This is the inner ring of a tapered roller bearing for a truck hub, 200,000 a year; heights are from its back face. It slides on a still 50.8 mm axle seat, against a shoulder with a fillet of up to 3.5 mm, and may be up to 38 mm wide. Twenty tapered rollers, 23.5 mm long with a half angle of 1.25°, run round it; their axes lie at 9.75° and meet the bearing axis at 224.6 mm height. Their large ends, 221 mm from that apex, are ground to a 210 mm sphere and have 0.9 mm corners. Each roller presses inwards with up to 3.1 kN and towards its large end with 0.14 kN, and the rings can tilt by 1 mrad. A cage lets the rollers move out by 0.5 mm; the ring must not drop out of that set. The cage's flange has a 63.5 mm hole at 31.5 to 33 mm height, and its large ring is at least 78 mm inside. The hub is greased.

The rollers' axis and half angle put the raceway at 9.75 − 1.25 = 8.5°. It is crowned 7 microns, so that tilt doesn't load its edges.

A large rib, 71.5 mm across, takes the end push. Its face stands square to an 8.9° line, so the spherical roller ends touch it 1.7 mm above the raceway. The undercut at its foot reaches only 1.1 mm up, clear of that contact.

The small rib, 60.5 mm across, stands 1.1 mm above the raceway. That is more than the rollers' 0.5 mm of outward play, so the ring stays in the set, and it passes the cage's flange with 1.5 mm a side. Seated rollers clear this rib by 0.3 mm.

Rolling contact calls for through-hardened 100Cr6. The ring is forged, turned and hardened, then ground on faces, bore, raceway and large rib; the wheels run out into a relief at each rib. The back corner is R4.5, because grinding trims it and it must still clear the axle fillet.

The part in CadQuery (millimetres):

```python
"""Cone."""

from math import cos, radians, sin, tan
import cadquery as cq

BORE = 50.8
WIDTH = 34  # of the cone, and of the bearing with its cup seated; no catalogue width
EDGE = 0.3
CUP_ANGLE = 11
CONE_ANGLE = 8.5
SLANT = 221  # from the apex to the rollers' large ends
RIB_WIDTH = 6  # the large rib at its root
RACEWAY_CROWN = 0.007
PITCH_ANGLE = (CUP_ANGLE + CONE_ANGLE) / 2
APEX = RIB_WIDTH + SLANT * cos(radians(CONE_ANGLE))
SMALL_RIB = 60.5
BORE_RADIUS = 0.8
SHAFT_RADIUS = 4.5  # clears an axle fillet of 3.5 once bore and back face are ground
LARGE_RIB = 71.5
RIB_ANGLE = 8.9  # the rollers' spherical ends touch the large rib 1.7 above the raceway
RIB_GAP = 0.3  # between a seated roller and the small rib
RELIEF_RADIUS = 0.5  # the wheels run out into a relief at each rib, clear of the rollers' corners
RELIEF_DEPTH, RELIEF_BITE = 0.25, 0.05  # at the small rib: into the raceway and into the rib
UNDERCUT_WIDTH, UNDERCUT_HEIGHT, UNDERCUT_RAMP = 1.3, 1.1, 20  # at the large rib: along the raceway, up the rib, its slope
ROLLER_LENGTH = 23.5


def ray(angle, along, out=0):
    """The point so far along a line from the apex, and so far outside that line."""
    a = radians(angle)
    return along * sin(a) + out * cos(a), APEX - along * cos(a) + out * sin(a)


def at_radius(angle, along, r):
    """The point at radius r on a face that stands square to a line from the apex."""
    return ray(angle, along, (r - along * sin(radians(angle))) / cos(radians(angle)))


def corner(point):
    return cq.selectors.NearestToPointSelector((point[0], point[1], 0))


def crowned(start, end, crown):
    """The ends and the middle of a rolling face; its ends drop to the right of the line from start to end."""
    start, end = cq.Vector(*start), cq.Vector(*end)
    drop = (end - start).normalized().cross(cq.Vector(0, 0, crown))
    return start + drop, (start + end) * 0.5, end + drop


SMALL_END = SLANT - ROLLER_LENGTH - RIB_GAP
RELIEF_CENTRE = ray(CONE_ANGLE, SMALL_END + RELIEF_RADIUS - RELIEF_BITE, RELIEF_RADIUS - RELIEF_DEPTH)
SMALL_TIP = at_radius(PITCH_ANGLE, SMALL_END, SMALL_RIB / 2)
LARGE_TIP = at_radius(RIB_ANGLE, SLANT, LARGE_RIB / 2)
CONE_RACEWAY = crowned(ray(CONE_ANGLE, SMALL_END), ray(CONE_ANGLE, SLANT - UNDERCUT_WIDTH), RACEWAY_CROWN)
UNDERCUT_LIP = at_radius(RIB_ANGLE, SLANT, ray(CONE_ANGLE, SLANT, UNDERCUT_HEIGHT)[0])
UNDERCUT_ROOT = CONE_RACEWAY[-1].x, UNDERCUT_LIP[1] - (UNDERCUT_LIP[0] - CONE_RACEWAY[-1].x) * tan(radians(UNDERCUT_RAMP))

bore_back, bore_face, large_back, small_face = (BORE / 2, 0), (BORE / 2, WIDTH), (LARGE_RIB / 2, 0), (SMALL_RIB / 2, WIDTH)
section = (
    cq.Sketch()
    .arc(*CONE_RACEWAY)
    .segment(UNDERCUT_ROOT)
    .segment(UNDERCUT_LIP)
    .segment(LARGE_TIP)
    .segment(large_back)
    .segment(bore_back)
    .segment(bore_face)
    .segment(small_face)
    .segment(SMALL_TIP)
    .close()
    .assemble()
    .push([RELIEF_CENTRE])
    .circle(RELIEF_RADIUS, mode="s")
    .reset()
    .vertices(corner(UNDERCUT_ROOT))
    .fillet(RELIEF_RADIUS)
    .reset()
    .vertices(corner(bore_back))
    .fillet(SHAFT_RADIUS)
    .reset()
    .vertices(corner(bore_face))
    .fillet(BORE_RADIUS)
    .reset()
    .vertices(corner(large_back) + corner(LARGE_TIP) + corner(small_face))
    .chamfer(EDGE)
    .reset()
)
cone = cq.Workplane("XZ").placeSketch(section).revolve(360, (0, 0, 0), (0, 1, 0))

result = cone
```
